We need the rocking latch between handle and contacts of a circuit breaker. While a trip lever supports one end, the other end drives the contacts closed. Positions in mm from the axis it rocks on: x toward the drive pin, z up, y from the contact carrier's side face.

- It rocks on a 1.6 mm wire leg, straight up to y 5.8, which pushes it down with 37 N.
- It presses on top of a 2 mm drive pin, centred at x 4.4 to 4.6, z 0.
- The lever's ledge starts at x −9.2 and falls outward at 13°, to z −0.5 at x −10.2. The latch should overlap it by 1 mm. The ledge ends at y 3.4.
- At OFF, a fixed post with its lowest point at x 3.1, z 3.6 holds the latch down on the pin, so that the far end rises to reset.
- After a trip that end drops beside a coil: beyond x −8, stay above y 1.4.
- 2 million a year, flame-retardant.

This is a small lever with two unequal arms, injection moulded in flame-retardant PA6-GF30 with its bore along the pull.

The tip lies 10.2 mm from the axis and the drive pin 4.6 mm. The ledge therefore carries only 37 x 4.6/(4.6 + 10.2) = 11.5 N, and the pin gets the other 25.5 N. A light ledge load keeps the friction low when the lever has to slip away.

The tip's underside slopes at 15°, slightly steeper than the ledge, so its end does the bearing. Beyond x −8 one side is cut back by 1.3 mm to pass the coil, which leaves 2.3 mm. The thinnest section there is 1.4 mm high, and its stress is 6 x 11.5 x 1.5/(2.3 x 1.4²) = 23 MPa, low for this plastic.

The tail is 2.6 mm high and just fills the space between pin and post. The body is 3.6 mm thick, but a boss lengthens the bore to 5.6 mm, so the latch tilts less on the wire.

The model, in OpenSCAD:

```openscad
// Latch. The origin lies on the rocking axis, in the middle of the body's thickness and 2 mm from the carrier's side face.
// Here y points toward the carrier, so the brief's y is 2 minus this y.

$fn = 96;

DRAFT = 0.5;
PIN = 2;
LINK_D = 1.6;
LATCH_TIP = [-10.2, -0.5];
TAIL_H = 2.6;
LATCH_T = 3.6;
eps = 0.01;

function unit(v) = v / norm(v);
function left(v) = [-v.y, v.x];

// The arc of radius r that rounds the corner p between its neighbours a and b.
function rounded(a, p, b, r, steps = 12) =
    let (
        u = unit(a - p),
        v = unit(b - p),
        half = acos(u * v) / 2,
        c = p + unit(u + v) * r / sin(half),
        start = p + u * r / tan(half) - c,
        a0 = atan2(start.y, start.x),
        sweep = (180 - 2 * half) * sign(left(p - a) * (b - p))
    )
    [for (i = [0 : steps]) c + r * [cos(a0 + sweep * i / steps), sin(a0 + sweep * i / steps)]];

// An outline through points, counterclockwise; a third number rounds that corner.
function outline(points) =
    let (n = len(points), flat = [for (p = points) [p.x, p.y]])
    [for (i = [0 : n - 1])
        each (len(points[i]) == 3
            ? rounded(flat[(i + n - 1) % n], flat[i], flat[(i + 1) % n], points[i][2])
            : [flat[i]])];

function rect(x0, z0, x1, z1) = [[x0, z0], [x1, z0], [x1, z1], [x0, z1]];

function disc(d) = [for (i = [0 : $fn - 1]) d / 2 * [cos(360 * i / $fn), sin(360 * i / $fn)]];

// Moves every side of an outline inwards by t.
function inset(points, t) =
    let (n = len(points))
    [for (i = [0 : n - 1])
        let (
            p = points[i],
            n0 = left(unit(p - points[(i + n - 1) % n])),
            n1 = left(unit(points[(i + 1) % n] - p))
        )
        p + t * (n0 + n1) / (1 + n0 * n1)];

// Extrudes an outline from y0 down to y1, narrowing by the mould's draft.
module pad(points, y0, y1, angle = DRAFT) {
    n = len(points);
    h = y0 - y1;
    translate([0, y0, 0])
        rotate([90, 0, 0])
            polyhedron(
                points = concat(
                    [for (p = points) [p.x, p.y, 0]],
                    [for (p = inset(points, h * tan(angle))) [p.x, p.y, h]]
                ),
                faces = concat(
                    [[for (i = [0 : n - 1]) i]],
                    [[for (i = [n - 1 : -1 : 0]) n + i]],
                    [for (i = [0 : n - 1]) [(i + 1) % n, i, n + i]],
                    [for (i = [0 : n - 1]) [(i + 1) % n, n + i, n + (i + 1) % n]]
                )
            );
}

// It rocks on the link's leg: while its tip lies on the greased ledge, its tail drives the carrier's pin.
top = PIN / 2 + TAIL_H;
side = outline([
    [LATCH_TIP.x, LATCH_TIP.y, 0.15],
    [-8.7, -0.1],
    [0, -2.2],
    [2.4, -0.6],
    [2.4, PIN / 2, 0.5],
    [7.2, PIN / 2, 0.6],
    [7.2, top, 0.6],
    [0, top, 5],
    [LATCH_TIP.x - 0.1, 0.9, 0.5]
]);

module latch() {
    difference() {
        union() {
            for (s = [0, 1])
                mirror([0, s, 0]) {
                    pad(disc(2 * 2.2), 0, -LATCH_T / 2);
                    pad(side, 0, -LATCH_T / 2);
                }
            pad(disc(3.6), -LATCH_T / 2 + eps, -3.8);
        }
        pad(rect(-11, -1, -8, 2), LATCH_T / 2 + eps, 0.5);  // the fallen tip clears the coil
        pad(disc(LINK_D + 0.15), 2, -4, 0);
    }
}

latch();
```
